- Ring that closes the magnetic circuit behind the magnets of an outrunner motor and holds them against spin. Heights in mm above the motor's mounting face.
- Fourteen magnets, 4.4 wide and 0.26 g each, are bonded inside it from 7.5 to 15.5; their backs lie on a 30.36 circle. Each gives about 1 T in the air gap.
- An aluminium cap enters from above with a 30.42 spigot, from 15.5 to 17. A light press centres it and glue holds it.
- Balancing putty, 1.5 high, needs a place inside, below the magnets.
- Three motor leads cross underneath, up to 3.3 high.
- Speed up to 23,000 rpm, with 0.2 between magnets and stator.
- Outdoors; 8,000 a year.

The wall is settled by flux. Half of each magnet's flux turns either way, so 1 T over 2.2 mm has to pass the wall. At 1.3 mm that makes 1.7 T, which mild steel still carries well. A 0.9 mm wall would need 2.4 T and saturate. With a 30.4 mm bore the outside becomes 33 mm.

Spin is the lesser load. At 23,000 rpm the ring's own mass gives about 11 MPa of hoop stress and the magnets add about 5 MPa, far below the 235 MPa yield of S235.

The ring runs from 5.5 to 17. That leaves a 2 mm skirt under the magnets for putty and 2.2 mm of air over the leads. The bore gives the cap 0.02 mm of press, and a 0.2 mm chamfer starts it.

Inside and outside are turned in one chucking from tube, so the wall is even and little balancing is left to do. The outside is painted against rust; the bore stays bare for the glue. The skirt and the 2.3 mm strips between the magnets would rust outdoors, so they get a thin coat of epoxy lacquer once the magnets are bonded and before the bell is balanced. It is kept off the magnets' inner faces, which have only 0.2 mm to the stator.

CAD program (CadQuery, mm):

```python
"""Rotor yoke."""

import cadquery as cq

BELL_D = 33
YOKE_Z = 5.5
YOKE_TOP = 17
YOKE_WALL = 1.3  # carries the warm magnets' flux under 1.7 T
YOKE_BORE = BELL_D - 2 * YOKE_WALL


out, bore = BELL_D / 2, YOKE_BORE / 2
yoke = (
    cq.Workplane("XZ")
    .polyline([(bore, YOKE_Z), (out, YOKE_Z), (out, YOKE_TOP), (bore + 0.2, YOKE_TOP), (bore, YOKE_TOP - 0.2)])
    .close()
    .revolve(360, (0, 0, 0), (0, 1, 0))
)

result = yoke
```
